This removable panel closes the right side of a robot's electrical cabinet and should lie flush in its frame, whose sheet is 2 mm thick. From the lower front corner of the frame's opening, in mm back and up, the opening's corners are (0, 0), (957, 0), (957, 691), (536, 870) and (0, 870). Behind it a ledge has M5 threads at (20, 202), (20, 602), (300, 20), (740, 20), (937, 202), (937, 602), (790, 740) and (300, 850). A main switch stands behind the panel at (700, 700); its handle sits in a recess 84 wide and 110 high that must be reached from outside, and a foam gasket 10 mm wide surrounds it. A 120 mm fan with M4 threads on a 105 mm square hangs on the panel at (571, 733) and blows through it. Fingers must not reach the fan. We need 300 a year.

To lie flush, the panel has the frame's own thickness, 2 mm, and rests on the ledge. It is a flat laser-cut blank of DC01, powder coated, with no folds. Its outline follows the opening with a 3 mm gap all round, which covers the frame's welding error and the coat.

Eight 5.5 mm holes meet the ledge's threads. The window for the switch is 90 × 116 mm, 3 mm larger than the handle's recess on each side, so the gasket behind it still has sheet to press on.

In front of the fan, 253 holes of 4 mm replace one large opening. They keep even a fingertip off the blades: by ISO 13857, round holes of up to 4 mm must lie at least 2 mm from them, and the sheet gives that 2 mm even if a fan's blades start right at its face. Holes of 6 mm would need 5 mm, so up to 3 mm would be missing, and the fan would have to stand on a spacer. No separate grille is needed. The holes' pitch is 6.5 mm, which leaves 2.5 mm of metal between holes and about 32 cm² for the air. Four 4.5 mm holes carry the fan, with M4 × 10 screws, which reach 8 mm into it.

The model, in CadQuery:

```python
"""Right panel. x runs back and y up; the lower front corner of the frame's opening lies at (-260, 165), and the outer face at z = 2."""

import math
import cadquery as cq


class CABINET:
    front, back, top, knee, slope = -335, 772, 1110, 291, 23
    sheet, border, sill, gap = 2, 75, 165, 3
    eave = top - (back - knee) * math.tan(math.radians(slope))


SIDE_SCREWS = [(677, 767), (677, 367), (530, 905), (40, 1015), (-240, 767), (-240, 367), (40, 185), (480, 185)]
SIDE_VENT = (311, 898)
WINDOW = (440, 865, 90, 116)
FAN_SCREWS = 105
CLEAR = {4: 4.5, 5: 5.5}


def side_corners(inset, bottom):
    c, slope = CABINET, math.radians(CABINET.slope)
    return [(c.front + inset, bottom), (c.back - inset, bottom), (c.back - inset, c.eave - inset * math.tan(math.pi / 4 - slope / 2)),
            (c.knee - inset * math.tan(slope / 2), c.top - inset), (c.front + inset, c.top - inset)]


def vent(d, pitch=10):
    """Hole places around the vent's centre."""
    grid = [((i + k % 2 / 2) * pitch, k * pitch * math.sqrt(3) / 2) for i in range(-9, 9) for k in range(-9, 10)]
    return [(x, y) for x, y in grid if math.hypot(x, y) < d / 2 - 3]


y, z, width, height = WINDOW
window = (
    cq.Workplane("XY", origin=(y, z, 0))
    .rect(width, height)
    .extrude(CABINET.sheet)
    .edges("|Z")
    .fillet(2)
)

panel = (
    cq.Workplane("XY")
    .polyline(side_corners(CABINET.border + CABINET.gap, CABINET.sill + CABINET.gap))
    .close()
    .extrude(CABINET.sheet)
    .edges("|Z")
    .fillet(2)
    .cut(window)
)

result = (
    panel
    .pushPoints(SIDE_SCREWS)
    .circle(CLEAR[5] / 2)
    .cutBlind(CABINET.sheet)
    .center(*SIDE_VENT)
    .pushPoints(vent(115, 6.5))
    .circle(4 / 2)  # no vent hole over 4 mm: the fan's blades can start right behind the sheet
    .cutBlind(CABINET.sheet)
    .rarray(FAN_SCREWS, FAN_SCREWS, 2, 2)
    .circle(CLEAR[4] / 2)
    .cutBlind(CABINET.sheet)
)
```
